- Side panel of the rain hood on a rooftop fan cabinet.
- Datum: X forward from the corner post's front face, Y inward from the cabinet's side plane, Z up from its lower edge.
- Post: 45 wide front face; 4 mm fixings at Y 34.8, Z 100, 330 and 560. Above Z 605 the lid's 1.2 thick rim covers it.
- Hood roof: top at Z 635 out to X 148, then falling at 13.5° to a nose at X 266, Z 607. Its 30 mm rim hangs outside this panel. Fixings (X, Z): 16.2, 53.2, 90.2 and 127.2 at 622; then 160.7, 618.6; 211.3, 606.5; 250.2, 597.1.
- The mouth runs from the nose down and back at 13.5° to the sill's edge at X 122, Z 9. Roof and sill have 1.2 thick drip lips there.
- The inside carries the sill's end and a guide for a 1.2 kg filter.
- Open weather; 600 a year.

This panel closes the hood's side and carries the filter guide, so it can be light. I cut it from 1.2 mm galvanised sheet, which can be spot-welded to sill and guide, and fold one 45 mm flange to lie on the post.

Its outline follows the neighbours. The top edge runs 3 mm below the roof's outer face, level and then sloping. The front edge leans back at 13.5°, set 1.2 mm behind the mouth's line, level with the backs of the drip lips, which end just inside this panel. The panel is 264 mm deep at the nose and 119 mm at its foot.

The flange stops at Z 604, 1 mm under the lid's rim. Above that the panel starts 3 mm forward of the post, which clears the rim.

Seven 4.2 mm holes take the roof's rivets, which swell in this sheet. The three in the flange are 4.8 mm, since here the panel lies on the outside.

CAD program (CadQuery, mm):

```python
"""Far cheek.

Origin in the middle of the cabinet, level with its lower edge; x to the rear, y toward this panel, z up.
The brief's X is -303.8 - x and its Y is 368.8 - y.
"""

import math

import cadquery as cq

SKIN = 1.2
RELIEF = 2.5  # thicknesses that the panel, above its flange, starts forward of the post
RIVET_HOLE, RIVET_FREE = 4.2, 4.8  # where a rivet swells, and under its head, which takes up the tolerance of the bends
LENGTH, WIDTH, HEIGHT = 610, 740, 635
END, SIDE = LENGTH / 2 - SKIN, WIDTH / 2 - SKIN  # outer faces of the posts
RIM = 30
TOP_GAP = 3
RIVET_DROP = 13
LEAN = 13.5
KNEE = 147
SLOPE = 121
CHEEK_FLANGE = 45
FLAT_RIVETS, SLOPE_RIVETS = (15, 52, 89, 126), (13, 53, 105)
HOOD_RIVETS, HOOD_RIVET_Y = (100, 330, 560), 334


def hood(behind, below):
    """(x, z) of a place in the hood."""
    c, s = math.cos(math.radians(LEAN)), math.sin(math.radians(LEAN))
    along = behind - SLOPE
    return -LENGTH / 2 - KNEE + c * along + s * below, HEIGHT + s * along - c * below


RIVET_Z = HEIGHT - RIVET_DROP
ROOF_RIVETS = [(-LENGTH / 2 - x, RIVET_Z) for x in FLAT_RIVETS] + [hood(u, RIVET_DROP) for u in SLOPE_RIVETS]
CHEEK_RIVETS = [(HOOD_RIVET_Y, z) for z in HOOD_RIVETS]


def make_far_cheek():
    nose = hood(0, 0)[0]
    sheet = (
        cq.Workplane("XY")
        .polyline([
            (nose, SIDE),
            (-END, SIDE),
            (-END, SIDE - CHEEK_FLANGE),
            (-END - SKIN, SIDE - CHEEK_FLANGE),
            (-END - SKIN, SIDE - SKIN),
            (nose, SIDE - SKIN),
        ])
        .close()
        .extrude(HEIGHT)
        .edges(cq.selectors.NearestToPointSelector((-END, SIDE, HEIGHT / 2)))
        .fillet(2 * SKIN)
        .edges(cq.selectors.NearestToPointSelector((-END - SKIN, SIDE - SKIN, HEIGHT / 2)))
        .fillet(SKIN)
    )

    back, top, step = -END - RELIEF * SKIN, HEIGHT - TOP_GAP, HEIGHT - RIM - 1
    outline = (
        cq.Workplane("XZ")
        .polyline([
            hood(SKIN, TOP_GAP),
            hood(SKIN, HEIGHT),
            (-END, -RIM),
            (-END, step),
            (back, step),
            (back, top),
            (-LENGTH / 2 - KNEE, top),
        ])
        .close()
        .extrude(-WIDTH / 2)
    )

    roof_holes = (
        cq.Workplane("XZ", origin=(0, WIDTH / 2, 0))
        .pushPoints(ROOF_RIVETS)
        .circle(RIVET_HOLE / 2)
        .extrude(8, both=True)
    )
    cheek_holes = (
        cq.Workplane("YZ", origin=(-LENGTH / 2, 0, 0))
        .pushPoints(CHEEK_RIVETS)
        .circle(RIVET_FREE / 2)
        .extrude(8, both=True)
    )
    return sheet.intersect(outline).cut(roof_holes).cut(cheek_holes)


result = make_far_cheek()
```
